- Frame of a box terminal: it holds a copper strap and a cable together while a screw squeezes them.
- Strap: 13 × 4 mm, passing straight through.
- Cable: 6 to 70 mm², up to 11 mm across, lying on the strap's front face.
- Screw: M8, from the front, tightened to 10 Nm, which gives about 9 kN. It carries a round plate 13 mm across and 3.5 thick that draws back against the frame when open.
- The frame sits in a plastic well 19 mm wide and 16.5 mm long, which keeps it from turning. The well's bottom is 5 mm behind the strap's rear face.
- Live, inside a switch at up to 55 °C air; no rust in a damp switchroom.
- 90,000 a year.

The 9 kN must close on itself inside the frame and leave the plastic alone, so the cage is a closed ring. A ring bent from strip would have a joint that the screw tries to open.

The mouth is 13.6 × 19.5 mm. Less the strap and the drawn-back plate, 12 mm is left for an 11 mm cable. The roof is 8 mm thick, one screw diameter, for the thread. The sides are 2.5 mm. The floor is 4.7 mm and works hardest: with the load spread over the strap, 4,500 × 4.8 / 59 = about 370 MPa in bending.

The ring has one section over its whole 16 mm, which suits pressing and sintering with hardly any waste. Inside corners of 0.5 mm spare the tool. The thread runs across the pressing direction, so it is drilled and tapped afterwards. Hardening to 34 HRC gives the strength, and zinc flake keeps rust off.

The model, in CadQuery:

```python
"""Terminal cage. A closed frame round strap and cable for the 9 kN of 10 Nm; its roof is one screw diameter thick."""

import cadquery as cq

STRAP_Y = 41
STRAP_THICK = 4
TAIL_WIDE = 13
STRAP_BACK = STRAP_Y + STRAP_THICK
CAGE_LONG = 16
CAGE_HALF = 9.3
CAGE_ROOF = 25.5
CAGE_FLOOR = 4.7
CLAMP_D = 8

tapped = True

mouth = STRAP_BACK - CAGE_ROOF
frame = (
    cq.Workplane("XY")
    .box(2 * CAGE_HALF, CLAMP_D + mouth + CAGE_FLOOR, CAGE_LONG)
    .edges("|Z")
    .fillet(1.5)
    .translate((0, (mouth + CAGE_FLOOR - CLAMP_D) / 2, 0))
)
window = (
    cq.Workplane("XY")
    .box(TAIL_WIDE + 0.6, mouth, CAGE_LONG)
    .edges("|Z")
    .fillet(0.5)
    .translate((0, mouth / 2, 0))
)
cage = frame.cut(window)
if tapped:
    cage = cage.cut(cq.Workplane("XZ").circle(CLAMP_D / 2).extrude(CLAMP_D))

result = cage
```
